The rear half of a toy robot's barrel-shaped head carries its loudspeaker. Datum: head centre on the seam; positions x/z, depth d rearward, mm.

- Front half: barrel radius 38 at the middle; 5 mm bosses at ±33/±13 end at d −12; pins 1.5 x 1.8 at ±23/−31 and ±23/31.7. Screws, 2.3 x 8 with 4.4 heads, enter from behind.
- Speaker: 36 across, centre 0/1, face at d 26.5; its clamp screws on at ±24.5/1, d 19.5.
- Ears: flange 39.2 across at x 43.5–45, body 35.5 outside it.
- Neck: turns in a hole 17.4 across from z −38.9 to −36.8 and 16.4 from there to −35.5, and must not lift out; friction ring, bore 15, cord 1.5, at z −37.8; nine 0.9 mm leads pass.
- Crown window: oval 19.5 x 38, underside z 32.2, tabs to ±12.5/±4 (x/d). A thumb presses 50 N on its end.
- Gold finish; 100,000 a year.

ABS moulds this shell in one straight pull and takes gold spray well. The wall is 1.3. The crown's raised plates stand up to 2.1 proud; solid, they would bring it to as much as 3.4, which would sink and show through the gold. So stepped pockets open toward the seam thin them to about 1.3, inside a rim 1.3 wide. In the pockets a rib 0.8 thick keeps the roof over each of the window's tabs, and the ledges under the tabs run on to the thinned wall. The root of the window's seat, 10 across, and the bosses round the pin sockets at ±23/31.7 stay thick, and may sink a little there; so may the wall behind the ledges, which are about 1.6 thick where they meet it.

The front bosses end 12 mm beyond the seam, so I let four tubes reach 13 mm forward to meet them. Each boss enters its tube by 1 mm, and the screw heads disappear down 5 mm wells.

The speaker drops into a low collar, 36.2 wide, against a ledge, with two posts for its clamp. Behind it are 37 holes of 2 mm, 116 mm² in all.

At the neck, half a 16 mm post has a groove for the ring and ends in a 21 mm flange, which cannot rise through the hole. An 11.7 bore passes the leads. The ears' flanges sit in grooves at the ends.

The window's end stands on a seat 9 wide and 2 thick. With 50 N on its lip, 3.1 from the wall, 155 / (9 x 2² / 6) gives 26 MPa; ABS yields near 42. Under the seat the wall is thinned, so three ribs 0.8 thick carry the load down it. They are 5 deep there, with their middle 5.6 from the lip: alone they bear 280 / (3 x 0.8 x 5² / 6), or 28 MPa, and 4 more from the push itself.

CAD program (CadQuery, mm):

```python
"""Head rear."""

import math
import cadquery as cq

HEAD_Z, NECK_Z = 170, 134.5
WALL = 1.5
HEAD_WALL = 1.3
DRAFT = 0.6
PIN_PLAY = 0.1
RIM_PIN_D, RIM_PIN_L, RIM_BOSS_D = 1.5, 1.8, 3.4
HEAD_PINS = [(x, z) for x in (-23, 23) for z in (-31, 31.7)]
PILOT_D, CLEAR_D, BOSS_D = 1.92, 2.6, 5
WELL_D, TUBE_D, FLOOR, SPIGOT = 5, 7.4, 1.5, 1  # a screw well, its tube and floor, and how far the boss enters the tube
HEAD_CURVE = [(0, 38), (10, 37.1), (20, 34.3), (27, 31.1), (32, 28.7), (35.8, 26.9)]  # (x, radius)
HEAD_COLLAR = [(36.1, 25.8), (38.3, 25.6), (38.6, 26.2), (46.6, 25, 2.5), (46.8, 21.7), (47.2, 21.3), (47.3, 17.9)]
HEAD_PLATES = [  # height, and half the outline, which stays clear of the sound holes
    (1, [(18.5, 24, 13), (26.8, 36, 20), (26.8, 46)]),
    (1.6, [(13, 25.8, 10), (16.9, 36.6, 20), (16.9, 46)]),
    (2.1, [(11, 27.3, 8), (14.6, 37.1, 20), (14.6, 46)]),
]
CROWN_W = 19.5
CROWN_L = 38
CROWN_FOOT, CROWN_TAB = 32.2, (12.5, 4)
CROWN_SEAT_W, CROWN_SEAT_T, CROWN_SEAT_Y, CROWN_SEAT_Z = 9, 2, 16.3, CROWN_FOOT - 0.05  # a seat under each end of the window
CROWN_RIB_T = 0.8
CROWN_SPARED = [(-11.3, CROWN_RIB_T), (0, 10), (11.3, CROWN_RIB_T)]  # (x, width) of what the crown's pockets leave: a rib over each tab, and the seat's root
HEAD_ROOM = [(36, 24.3), (41.6, 23.9), (42.1, 16.5), (43.2, 16.5), (43.6, 23.7), (44.6, 23.5), (45.4, 17.95), (50, 17.95)]  # with the ear's groove
HEAD_SCREWS, HEAD_SEAT = [(x, z) for x in (-33, 33) for z in (-13, 13)], -10.5
SPEAKER_D = 36
SPEAKER_Z = 1
SPEAKER_SEAT = 26.5
CLAMP_X = 24.5
CLAMP_Y = 19.5
NECK_D = 16
NECK_BORE = 11.5
NECK_FLANGE_D = 21
NECK_RING_Z = 132.2
NECK_FLANGE_Z = (129.3, 130.9)
RING_BORE = 15


def tan(degrees):
    return math.tan(math.radians(degrees))


def polar(radius, degrees, centre=(0, 0)):
    return centre[0] + radius * math.cos(math.radians(degrees)), centre[1] + radius * math.sin(math.radians(degrees))


def flipped(points):
    return [(-p[0], *p[1:]) for p in points]


def both(points):
    """A symmetric outline from its half."""
    return points + flipped(points[::-1])


def rect(a0, a1, z0, z1):
    return [(a0, z0), (a1, z0), (a1, z1), (a0, z1)]


def around(centre, across, up):
    return rect(centre[0] - across / 2, centre[0] + across / 2, centre[1] - up / 2, centre[1] + up / 2)


def grown(points, by):
    """The outline moved outward."""
    area = sum(p[0] * q[1] - q[0] * p[1] for p, q in zip(points, points[1:] + points[:1]))
    out = []
    for before, p, after in zip(points[-1:] + points, points, points[1:] + points[:1]):
        a, b = (cq.Vector(v[1] - u[1], u[0] - v[0], 0).normalized() for u, v in ((before, p), (p, after)))
        shift = (a + b) * (math.copysign(1, area) * by / (1 + a.dot(b)))
        out.append((p[0] + shift.x, p[1] + shift.y, *p[2:]))
    return out


def outline(points, depth):
    """A polygon of (x, z) at y = depth, whose third numbers round its corners."""
    corners = [cq.Vector(p[0], depth, p[1]) for p in points]
    turns = []
    for before, at, after, p in zip(corners[-1:] + corners, corners, corners[1:] + corners[:1], points):
        radius = p[2] if len(p) > 2 else 0
        if not radius:
            turns.append((at,))
            continue
        a, b = (before - at).normalized(), (after - at).normalized()
        angle = a.getAngle(b) / 2
        reach = min(radius / math.tan(angle), 0.48 * (before - at).Length, 0.48 * (after - at).Length)
        sag = reach * (1 - math.sin(angle)) / math.cos(angle)
        turns.append((at + a * reach, at + (a + b).normalized() * sag, at + b * reach))
    edges = []
    for t, u in zip(turns, turns[1:] + turns[:1]):
        if len(t) > 1:
            edges.append(cq.Edge.makeThreePointArc(*t))
        edges.append(cq.Edge.makeLine(t[-1], u[0]))
    return cq.Wire.assembleEdges(edges)


def slab(points, start, end, draft=DRAFT):
    """A pad, rib or pocket: the outline at depth start, narrowing by the draft toward depth end."""
    far = grown(points, -abs(end - start) * tan(draft))
    return cq.Solid.makeLoft([outline(points, start), outline(far, end)], True)


def peg(at, diameter, start, end, draft=DRAFT):
    """A boss, pin or hole: that diameter at depth start, narrowing by the draft toward depth end."""
    length = abs(end - start)
    base, way = cq.Vector(at[0], start, at[1]), cq.Vector(0, math.copysign(1, end - start), 0)
    if not draft:
        return cq.Solid.makeCylinder(diameter / 2, length, base, way)
    return cq.Solid.makeCone(diameter / 2, diameter / 2 - length * tan(draft), length, base, way)


def group(solids):
    """Several solids on one stack, to be joined or cut together."""
    return cq.Workplane("XY").newObject(solids)


def tube(at, seat, reach=45):
    return peg(at, TUBE_D, seat - FLOOR - SPIGOT, reach, -DRAFT)


def well(at, seat):
    joint = seat - FLOOR
    return [
        peg(at, WELL_D, seat, 50, -DRAFT),
        peg(at, CLEAR_D, joint - 2, seat + 1, 0),
        peg(at, BOSS_D + 0.15, joint, joint - SPIGOT - 0.5, -3),
    ]


def boss(at, top, reach=45):
    return peg(at, BOSS_D, top, reach, -DRAFT)


def pilot(at, top, depth=7.5):
    """The hole that the screw cuts its thread in, with a lead-in."""
    return [peg(at, PILOT_D, top - 1, top + depth, 0.5), peg(at, PILOT_D + 0.7, top - 0.1, top + 0.4, 45)]


def head_curve(grow):
    """The head's middle profile from end to end, moved outward."""
    points = flipped(HEAD_CURVE[:0:-1]) + HEAD_CURVE
    curve = cq.Edge.makeSpline([cq.Vector(x, 0, r) for x, r in points])
    return [curve.positionAt(k / 12) + curve.tangentAt(k / 12).cross(cq.Vector(0, 1, 0)) * grow for k in range(13)]


def head_barrel(grow=0, ends=()):
    """Half a barrel about x: the middle profile, and at each end a polygon (x, radius, corner) that runs down to the axis."""
    middle = head_curve(grow)
    end = [(middle[-1].x, middle[-1].z), *ends]
    end.append((end[-1][0], 0))
    edges = [e for e in outline(both(end), 0).Edges() if abs(e.Center().x) > 1 or e.Center().z < 1]
    profile = cq.Wire.assembleEdges([*edges, cq.Edge.makeSpline(middle)])
    return cq.Workplane("XZ").newObject([profile]).toPending().revolve(180, (0, 0, 0), (-1, 0, 0))


def under_chin(level):
    return slab(rect(-40, 40, -50, NECK_Z - HEAD_Z + level), -1, 45, -DRAFT)


def head_outside():
    head = head_barrel(0, HEAD_COLLAR)
    for height, points in HEAD_PLATES:
        plate = head_barrel(height).intersect(slab(both(points), -1, 45))
        # a chamfer round the plate's outer face
        plate = plate.faces("%REVOLUTION").edges().filter(lambda e: e.Center().y > 0.01).chamfer(0.8)
        head = head.union(plate)
    return head.cut(under_chin(0.1))


def crown_opening():
    """The window's opening, down to the seats for its ends."""
    points = [(CROWN_W / 2 * c, CROWN_L / 2 * s) for c, s in (polar(1, a) for a in range(15, 375, 30))]
    return (
        cq.Workplane("XY", origin=(0, 0, CROWN_SEAT_Z))
        .spline(grown(points, 0.15), periodic=True, makeWire=True)
        .extrude(50 - CROWN_SEAT_Z)
    )


def crown_lead_in():
    across, along = CROWN_SEAT_W + 1.6, 2 * CROWN_SEAT_Y + 1.2
    return (
        cq.Workplane("XY", origin=(0, 0, CROWN_SEAT_Z + 0.1))
        .rect(across, along)
        .workplane(offset=-0.7)
        .rect(across - 1.4, along - 1.4)
        .loft(ruled=True)
    )


def neck():
    """Half the hollow post on which the head turns, with the groove for its friction ring."""
    inner, outer, (low, high) = NECK_BORE / 2, NECK_D / 2, NECK_FLANGE_Z
    points = [
        (inner, NECK_Z + 1), (outer, NECK_Z + 1), (outer, NECK_RING_Z + 1.1), (RING_BORE / 2, NECK_RING_Z + 1),
        (RING_BORE / 2, NECK_RING_Z - 1), (outer, NECK_RING_Z - 1.1), (outer, high),
        (NECK_FLANGE_D / 2, high - 0.05), (NECK_FLANGE_D / 2, low + 0.1), (inner, low),
    ]
    return cq.Workplane("XZ").polyline([(r, z - HEAD_Z) for r, z in points]).close().revolve(180, (0, 0, 0), (0, 1, 0))


def neck_bore():
    return cq.Workplane("XY", origin=(0, 0, NECK_Z - HEAD_Z - 25)).circle(NECK_BORE / 2 + 0.1).extrude(29)


def head_room(inside):
    """The hollow of the head; inside: what stands in it."""
    # cores out the crown's plates; what is spared reaches only to the room's own surface
    room = cq.Workplane("XY")
    for height, points in HEAD_PLATES:
        room = room.union(head_barrel(height - HEAD_WALL).intersect(slab(grown(both(points), -HEAD_WALL), -1, 45)))
    room = room.cut(group([slab(rect(x - width / 2, x + width / 2, CROWN_FOOT - 1, 50), -1, 45, -DRAFT) for x, width in CROWN_SPARED]))
    room = room.union(head_barrel(-HEAD_WALL, HEAD_ROOM)).cut(under_chin(0.1 + WALL))
    ledge = rect(CROWN_W / 2 + 0.5, 18, CROWN_FOOT - 1.3, CROWN_FOOT - 0.05)
    ledges = (ledge, flipped(ledge))
    return (
        room.cut(group([slab(points, CROWN_TAB[1] + 0.1, -1, 0.5) for points in ledges]))
        .cut(group([slab(grown(points, 0.05), CROWN_TAB[1] + 0.1, 25, -0.5) for points in ledges]))
        .cut(slab(around((0, CROWN_SEAT_Z), CROWN_SEAT_W, 2 * CROWN_SEAT_T), CROWN_SEAT_Y, 25, -DRAFT))
        .cut(group([*inside, *(peg(at, RIM_BOSS_D, -1, 45, -1) for at in HEAD_PINS)]))
    )


def head_shell(inside):
    """A head half with its ear grooves, crown notch and neck; inside: what stands in it."""
    return (
        head_outside()
        .cut(head_room(inside))
        .union(neck())
        .cut(crown_opening())
        .cut(crown_lead_in())
        .cut(neck_bore())
        .cut(group([peg(at, RIM_PIN_D + PIN_PLAY, 0, RIM_PIN_L + 0.2, 2) for at in HEAD_PINS]))
    )


def make_head_rear():
    # With the speaker's seat, its sound holes and the screw wells
    centre, posts = (0, SPEAKER_Z), [(-CLAMP_X, SPEAKER_Z), (CLAMP_X, SPEAKER_Z)]
    seat = peg(centre, SPEAKER_D + 2.4, SPEAKER_SEAT - 2, 45, -1.5).cut(
        peg(centre, SPEAKER_D + 0.2, SPEAKER_SEAT, 20, -1.5),
        peg(centre, SPEAKER_D - 0.9, 20, 46, 1.5),
    )
    ribs = [slab(around((x, 27.5), CROWN_RIB_T, 7), CROWN_SEAT_Y + 3.1, 40, -DRAFT) for x in (-3.5, 0, 3.5)]  # carry the window's seat down the thinned wall
    holes = [centre, *(polar(radius, 360 * k / count, centre) for radius, count in ((4.5, 6), (9, 12), (13.5, 18)) for k in range(count))]
    tubes = [tube(at, HEAD_SEAT) for at in HEAD_SCREWS]
    bosses = [boss(at, CLAMP_Y) for at in posts]
    return (
        head_shell([seat, *ribs, *tubes, *bosses])
        .union(group([tube(at, HEAD_SEAT, 0) for at in HEAD_SCREWS]))
        .cut(group([hole for at in HEAD_SCREWS for hole in well(at, HEAD_SEAT)]))
        .cut(group([hole for at in posts for hole in pilot(at, CLAMP_Y, 10)]))
        .cut(cq.Workplane("XZ", origin=(0, 30, 0)).pushPoints(holes).circle(1).extrude(-12))
    )


result = make_head_rear()
```
